- One of two arms that close on a stack of totes and steady it while a robot drives.
- It swings in a horizontal plane. Datum: its pivot; x forward, y outward, in mm, arm open.
- A hub with a 10 mm seat is pressed in at the pivot.
- A tie rod pulls it shut by a 1/4 inch pin at (26.5, 0).
- A rubber pad, 20 mm across, stands on the arm at (361.5, 13) on an M6 stud and presses with 80 N.
- Fixed rods, 7.9 mm in diameter, stand at (71, 19.4) and (198, 19.4). The open arm must clear them.
- Between the rods a lift chain runs vertically at (113.5, 17.7), its near edge at y = 14.8. The open arm must clear it too.
- Beside the pad, a rail with its rivets begins at y = 24.
- Two a year.

The rods decide the shape. A straight arm from pivot to pad, 20 mm wide, would hit the second rod: at x = 198 its edge would be at y = 17, and the rod begins at 15.5. So the arm runs straight to x = 211.5, past both rods with 5.5 mm to spare and the chain with 4.8 mm, and only then bends outward to the pad.

The tie pulls close to the pivot, so its force is high: 80 x 361.5/26.5 = 1,090 N. Bending is greatest at its pin, 80 x 335 = 26.8 N m. A bar 20 mm wide and 6.35 mm thick, less the hole, sees 65 MPa there. Beyond the bend 12 N m remains, so 14 mm of width is enough at 58 MPa and saves mass at the tip.

The outline is laser-cut from 6061 plate. The hub's seat and the pin hole are reamed, and the pad's hole is tapped.

CAD program (CadQuery, mm):

```python
"""Pincher jaw right, about its pivot. Here x runs rearward, so the brief's forward x are negative; y is outward."""

import math

import cadquery as cq

INCH = 25.4
QUARTER = 6.35
TUBE = INCH
PIN_HOLE = 6.35
JAW_Y, JAW_PIVOT_X, JAW_TIE_X = 252.0, {-1: 462.0, 1: 511.5}, 485.0  # the tie pulls behind the left pivot and ahead of the right one, so both pads close alike
JAW_KNEE_X = 300.0
JAW_TIP = (150.0, 265.0)
JAW_W = (20.0, 14.0)
JAW_HUB = (12.7, 10.0, TUBE - 0.2)


def lever(a, b, wide, thick=QUARTER):
    """A flat bar of one width that runs through points."""
    dx, dy = b[0] - a[0], b[1] - a[1]
    return (
        cq.Workplane("XY")
        .pushPoints([((a[0] + b[0]) / 2, (a[1] + b[1]) / 2)])
        .slot2D(math.hypot(dx, dy) + wide, wide, math.degrees(math.atan2(dy, dx)))
        .extrude(thick / 2, both=True)
    )


def drill(points, d):
    return cq.Workplane("XY").pushPoints(points).circle(d / 2).extrude(QUARTER, both=True)


s = 1
pins = (JAW_TIE_X,)

pivot = JAW_PIVOT_X[s]
heel, knee, tip = (max(JAW_TIE_X - pivot, 0), 0), (JAW_KNEE_X - pivot, 0), (JAW_TIP[0] - pivot, s * (JAW_TIP[1] - JAW_Y))

jaw = (
    lever(knee, tip, JAW_W[1])
    .union(lever(heel, knee, JAW_W[0]))
    .cut(drill([tip], 6))
    .cut(drill([(0, 0)], JAW_HUB[1]))
    .cut(drill([(x - pivot, 0) for x in pins], PIN_HOLE))
)

result = jaw
```
